- Carries a robot joint's motor rotor and drives its gear at up to 3,030 rpm; 4,500 a year.
- Positions in mm from the gear end:
  - 0 to 3.4: lip seal, 20 bore
  - 4.4 to 16.4: gear cam, 22 bore, no key
  - 29.9 to 33.9: lip seal, 24 bore
  - 34.9 to 41.9 and 71.2 to 78.2: bearings, 25 bore, 7 wide
  - 51.4 to 68.4: rotor ring, 51 bore, bonded
  - 85.3 to 93.3: brake stack, 20 bore, closed by a circlip; its shims must be driven round
  - 94 to 98.5: encoder hub, 20 bore
- Gear parts, seals and front bearing go on from the gear end; everything else from the other.
- A 12 mm cable tube runs through the middle and turns with the joint. A bush, 14 outside and 10 long, steadies it at the encoder end.
- Torque: 1.4 N m rated from the motor, 2.6 N m from the brake. Grease at the gear end.

The torques are small; the seats decide this shaft. Lip seals need a hard, smooth track and the keyless cam needs a firm press fit, so I turn it from quenched and tempered 42CrMo4, induction-harden the seal tracks, and grind the seats and tracks.

From the gear end the diameters rise from 20 through 22.04, 24 and 25.01 to 28 mm. Each ring therefore passes freely over the seats before its own. The cam has 0.04 mm of interference, the bearings 0.01 mm.

A free lip is smaller than its track, so it wants a gentle taper that starts about 2 mm under the track's diameter. A plain 0.5 mm chamfer at 45° would start the nose at 19 mm, 1 mm too large, and its edge could cut the lip. The nose therefore has a polished taper from 18 to 20 mm over its first 1.7 mm, at about 30° to the axis; the lip runs from 2.2 mm on, clear of it.

The 24 mm track can't have such a taper: it would start at 22 mm, under the 22.04 mm cam seat, and take away the shoulder that stops the cam. The shoulder's edge is only broken, to 23.4 mm at 45°, and could cut the lip too. So this seal must go on over a polished sleeve, tapered from 22 mm, which covers the cam seat and the shoulder's edge and is then drawn off.

The rotor sits on a 50.94 mm hub, which leaves 0.06 mm for the bond, against a thin flange that sets its place. Beyond the rear bearing the shaft drops to 19.96 mm. A flat, 1 mm deep, drives the brake's shims there, and a 19 mm groove takes the circlip.

The bore is 13 mm, so the 12 mm tube runs clear, and opens to 14 mm over the last 10 mm for the bush. Under the flat that still leaves 2 mm of wall.

The model, in CadQuery:

```python
"""Large motor shaft. The gear end, from which the brief measures, lies at z = -59.4; z points toward the encoder end."""

import math
import cadquery as cq

LEAD_IN = 0.5  # chamfer of bores and spigots
EDGE = 0.3  # broken edge
SLIP, BOND, GRIP = 0.04, 0.06, 0.02  # on the diameter: play of a spigot, gap of a bonded seat, interference of a pressed one
LAND = 1  # between the front bearing and its seal
STEADY_T, STEADY_L = 1, 10  # wrapped bush to ISO 3547 in the motor shaft, which centres the cable tube's free end
MAGNET_OVER = 2
STAR_Z = 5.4
STAR_T = 1
SHIM_T = 1
LINING_T = 0.5
BOARD_POST = 10
BOARD_T = 1.6
DISC_Z, DISC_T = 5, 0.5  # code disc above the board

# Base, shoulder and elbow. Origin in the middle of the joint's housing, z toward the encoder end.
# strain wave set, size 25
spline_z, spline_h = -56, 10
# frameless motor 85 x 13
stack_z, stack_h, rotor_bore_r = -6, 13, 25.5
# shaft, bearings 6805, lip seals and cable tube
bore_d, nose_d, cam_d, track_d, journal_d, shoulder_d, brake_d, tube_d = 13, 20, 22, 24, 25, 28, 20, 12
nose_lead = 1, 1.7  # polished taper for the nose seal's lip, on the radius and along the shaft; the track's seal goes on over a sleeve
bearing_w = 7
seal_w = 4
preload = (36.6, 31, 0.4, 1.7)  # wave washers: outside, inside, sheet, fitted height
clutch, clutch_washers = (28, 20.3, 0.3, 1.2), 3  # each is pressed in by 1 mm
flat = 1
clip_t, clip_groove_d = 1.2, 19  # DIN 471
# inside of the housing
boss_z = -29.5
carrier_z, carrier_t, carrier_lip = 17, 5, 1.5

# heights that follow from the sizes above
cam_z, cam_top = spline_z + 1, spline_z + spline_h + 3
front_z = boss_z + seal_w + LAND
deck_z = carrier_z + carrier_t
rear_z = deck_z - carrier_lip - preload[3] - bearing_w
clutch_z = deck_z + STAR_Z - LINING_T - SHIM_T
clip_z = deck_z + STAR_Z + STAR_T + LINING_T + 2 * SHIM_T + clutch[3] + (clutch_washers - 1) * clutch[2]
board_z = deck_z + BOARD_POST
board_top = board_z + BOARD_T
disc_z = board_top + DISC_Z
shaft_top = disc_z + DISC_T


def chamfered(profile):
    """The corners of a turned profile; a third number at a corner is its chamfer."""
    points = []
    for k, corner in enumerate(profile):
        if len(corner) == 2:
            points.append(corner)
            continue
        for other in (profile[k - 1], profile[(k + 1) % len(profile)]):
            share = corner[2] / math.dist(corner[:2], other[:2])
            points.append(tuple(c + (o - c) * share for c, o in zip(corner[:2], other)))
    return points


def turned(profile):
    """The solid of a profile of (radius, z), revolved about z."""
    return cq.Workplane("XZ").polyline(chamfered(profile)).close().revolve(360, (0, 0), (0, 1))


def band(inner, outer, low, high):
    return [(inner, low), (outer, low), (outer, high), (inner, high)]


def shaft_profile():
    """From the gear end: seal track, cam seat, seal track, journal, rotor hub, journal, brake and encoder seat. Each ring passes clear over the seats before its own."""
    low, hub_low, hub_top = spline_z - seal_w + 0.6, stack_z - MAGNET_OVER, stack_z + stack_h + MAGNET_OVER
    cam, journal, shoulder, hub, brake = (cam_d + 2 * GRIP) / 2, (journal_d + GRIP / 2) / 2, shoulder_d / 2, rotor_bore_r - BOND / 2, (brake_d - SLIP) / 2
    steady, track = tube_d / 2 + STEADY_T, track_d / 2
    return [(bore_d / 2, low), (nose_d / 2 - nose_lead[0], low), (nose_d / 2, low + nose_lead[1]),
            (nose_d / 2, cam_z), (cam, cam_z + 1), (cam, cam_top), (track, cam_top, EDGE),
            (track, front_z - LAND), (journal, front_z), (journal, front_z + bearing_w), (shoulder, front_z + bearing_w), (shoulder, hub_low - 1.5),
            (hub + 1.2, hub_low - 1.5, EDGE), (hub + 1.2, hub_low), (hub, hub_low),
            (hub, hub_top, LEAD_IN), (shoulder, hub_top), (shoulder, rear_z), (journal, rear_z), (journal, clutch_z, EDGE),
            (brake, clutch_z), (brake, shaft_top, LEAD_IN), (steady, shaft_top, EDGE), (steady, shaft_top - STEADY_L), (bore_d / 2, shaft_top - STEADY_L)]


shaft = turned(shaft_profile())
shaft = shaft.cut(turned(band(clip_groove_d / 2, brake_d, clip_z - 0.1, clip_z + clip_t)))  # DIN 471 groove

# flat that drives the friction shims
shim_flat = (
    cq.Workplane("XY", origin=(brake_d / 2 - flat, 0, clutch_z))
    .box(brake_d, brake_d, shaft_top - clutch_z, centered=(False, True, False))
)

result = shaft.cut(shim_flat)
```
